The release lever of our locking pliers ends in a bare steel paddle. It needs a comfortable, easily seen cover that can't slip off.

Measure from the paddle's front end along its length. The paddle is a shallow trough of 1.8 mm sheet, open upward, 12.4 mm wide and 3.2 mm high overall. It runs to about 37 mm, where its corners are rounded at 6 mm. A finger presses on top with up to 150 N, and the paddle moves about 11 mm down towards the spoon-shaped tail of the handle below. The cover itself lands there and ends the stroke.

Clear height above the paddle's middle is 12 mm. The tool may be 20 mm thick at most. Expect oil, damp and dirty hands. 200,000 a year, for a few cents each.

Soft PVC, moulded straight over the plated lever, gives grip, colour and a quiet stop in one cheap step. It fills the trough and closes round the paddle's end, so shape holds it sideways, up and down, and against being pushed further on.

Towards the free end, the outer shape leaves only shrinkage and friction to hold it: the paddle keeps one section up to its rounded corners, and PVC doesn't bond to the plating. So a plug of PVC, 4.5 mm across, passes through the trough's floor 28 mm from the paddle's front, and joins the 3.4 mm above the floor to the 2 mm below it. To slip off, the cover would have to shear the plug at both faces of the floor, 32 mm² in all. Even at 5 MPa, which is low for soft PVC, that takes about 160 N. A finger that presses with 150 N and slides drags the cover with about 75 N, at a friction of 0.5.

The plug needs its hole in the paddle, which is asked of the lever's designer: 4.5 mm, in the middle of the floor, 28 mm from the front and punched before plating. The floor is flat for a width of 5 mm, so the hole stays clear of the bends.

The cover starts 1 mm behind the paddle's front and ends at 39.7 mm, about 3 mm past the steel. It grows from 5.4 mm thick and 14.8 mm wide at the front to 7.2 by 17 mm towards the far end, then tapers to a rounded nose. That leaves a wall of about 1 to 2 mm over the sheet's edges, and up to 3.4 mm in the trough.

The underside has a rounded belly, about 4 mm in radius over most of its length, so it sinks a little into the handle's tail at the end of the stroke. At 17 mm the width stays inside the tool's 20 mm.

The part in FreeCAD (millimetres):

```python
"""Lever sleeve."""

import math
import FreeCAD as App
import Part
from FreeCAD import Vector

TRIM = 0.1  # the sleeve's pocket clears the lever's trimmed edges by this much
LEVER_T = 1.8
LEVER_R = 4.5
PADDLE_ANGLE = 9
PADDLE_L = 36
PADDLE_W = 12.4
PADDLE_R = 6
PADDLE_H, TROUGH_W = 3.2, 14  # the paddle is a shallow trough, stiff enough to free the full grip
PLUG_AT, PLUG_D = 28, 4.5  # PVC fills a hole in the trough's floor, so that the sleeve can't slip off
SLEEVE = [(1, 5.4, 14.8, 4), (12, 5.6, 15.4, 4.1), (25, 7.2, 17, 4.2), (31, 7.2, 17, 3.8), (35, 6.6, 15.4, 3.4), (38.3, 4.8, 10, 2.4), (39.7, 2.4, 4, 1.2)]


def spans(rows):
    """Six sections from each given one to the next, on curves that run on smoothly and never overshoot."""
    rates = [[(v - u) / (b[0] - a[0]) for u, v in zip(a, b)] for a, b in zip(rows, rows[1:])]
    slopes = [rates[0], *([2 * p * q / (p + q) if p * q > 0 else 0 for p, q in zip(a, b)] for a, b in zip(rates, rates[1:])), rates[-1]]
    for a, b, p, q in zip(rows, rows[1:], slopes, slopes[1:]):
        yield [[u + (v - u) * t * t * (3 - 2 * t) + (b[0] - a[0]) * t * (1 - t) * (m * (1 - t) - n * t) for u, v, m, n in zip(a, b, p, q)]
               for t in (k / 5 for k in range(6))]


def sleeve_section(x, thick, wide, belly):
    back = 0.95 * thick - belly
    y, z = thick / 2, wide / 2
    a, b = (r * (1 - math.sqrt(0.5)) for r in (belly, back))  # from the corners' sides to the arcs' midpoints
    points = [Vector(x, *p) for p in (
        (y - back, z),
        (belly - y, z), (a - y, z - a), (-y, z - belly),
        (-y, belly - z), (a - y, a - z), (belly - y, -z),
        (y - back, -z), (y - b, b - z), (y, back - z),
        (y, z - back), (y - b, z - b), (y - back, z),
    )]
    edges = []
    for i in range(0, 12, 3):
        edges.append(Part.LineSegment(points[i], points[i + 1]).toShape())
        edges.append(Part.Arc(*points[i + 1:i + 4]).toShape())
    return Part.Wire(edges)


def form(rows):
    """The solid inside a form's outer face."""
    lofts = [Part.makeLoft([sleeve_section(*row) for row in span], True, False, False, 8) for span in spans(rows)]
    return lofts[0].multiFuse(lofts[1:])


def trough(wall=0):
    """The solid inside the trough's outer face or, with a wall, inside its inner face."""
    low, high = -PADDLE_H / 2, TROUGH_W
    box = Part.makeBox(47, high - low - 2 * wall, TROUGH_W - 2 * wall, Vector(-5, low + wall, wall - TROUGH_W / 2))
    return box.makeFillet(LEVER_R - wall, [e for e in box.Edges if e.BoundBox.XLength > 1])


def paddle():
    """The lever's end as trimmed and punched, in the sleeve's frame."""
    half, top, length = PADDLE_W / 2 + TRIM, PADDLE_H / 2 + TRIM, (PADDLE_L + 2 * TRIM) / math.cos(math.radians(PADDLE_ANGLE))
    plan = Part.makeBox(length + 6, 2 * top, 2 * half, Vector(-6, -top, -half))
    plan = plan.makeFillet(PADDLE_R, [e for e in plan.Edges if e.BoundBox.YLength > 1 and e.BoundBox.XMin > 0])
    hole = [Part.makeCylinder(PLUG_D / 2, PADDLE_H, Vector(PLUG_AT, 0, 0), Vector(0, way, 0)) for way in (-1, 1)]
    return trough().cut(trough(LEVER_T)).common(plan).cut(hole)


result = form(SLEEVE).cut(paddle())
Part.show(result)
```
